A drone's fogger has a combustion chamber, 50 mm outside, that runs at about 800 °C inside an aluminium duct 134.8 mm wide. I need a jacket round the chamber, so that air drawn forward along it takes the heat away.

Take the chamber's axis and the front face of the rear support as datum. The front support's rear face is 191 mm ahead. Both supports are 0.5 mm sheet and can flex. Each has three slots, 7.5 × 1 mm, centred 35 mm from the axis, at 60°, 180° and 300° from the right-hand side.

A pressure fitting, 12.7 mm over its corners, leaves the chamber to the right, 43 mm ahead of the datum. It moves about 1 mm forward when hot. The jacket carries only its own weight. We build 50 a year.

Heat and low weight decide this one: 0.3 mm stainless steel 304, cut flat and rolled to a 70 mm bore. That leaves a 10 mm air gap all round the 50 mm chamber.

The body is 191 mm long and fills the space between the supports. Three tabs at each end, 6 mm wide and 4 mm long, stand in the 7.5 mm slots, so no screws are needed near the heat. When the sleeve lengthens, the thin supports give.

The seam lies underneath, between two tabs. A 16 mm hole on the right, 43 mm from the rear end, leaves 1.6 mm round the corners of the pressure fitting, more than its 1 mm of travel.

The model, in OpenSCAD:

```openscad
// Cooling sleeve.

$fn = 360;

SLEEVE_Y = 203;
SUPPORT_YS = [12, -365];
TAP_Y = 160;
TAP_HOLE = 16;
SLEEVE_R = 35;
JACKET_T = 0.3;
JACKET_TAB = [6, 4];
JACKET_TAB_ANGLES = [30, 150, 270];
SLEEVE_L = SLEEVE_Y - SUPPORT_YS[0];
eps = 0.01;

module tube(d, bore, length) {
    linear_extrude(length)
        difference() {
            circle(d = d);
            circle(d = bore);
        }
}

// Along z toward the front, with its seam underneath and a hole to the right; its tabs stand in two supports, which give as it grows.
module jacket(radius, length, along, hole) {
    difference() {
        translate([0, 0, -JACKET_TAB[1]])
            tube(2 * (radius + JACKET_T), 2 * radius, length + 2 * JACKET_TAB[1]);
        for (z = [-JACKET_TAB[1] - eps, length])
            translate([0, 0, z])
                linear_extrude(JACKET_TAB[1] + eps)
                    difference() {
                        circle(radius + 2);
                        for (a = JACKET_TAB_ANGLES)
                            rotate(a - 90)
                                translate([0, -JACKET_TAB[0] / 2])
                                    square([radius + 3, JACKET_TAB[0]]);
                    }
        translate([0, 0, along])
            rotate([0, 90, 0])
                cylinder(d = hole, h = radius + 2);
    }
}

jacket(SLEEVE_R, SLEEVE_L, SLEEVE_Y - TAP_Y, TAP_HOLE);
```
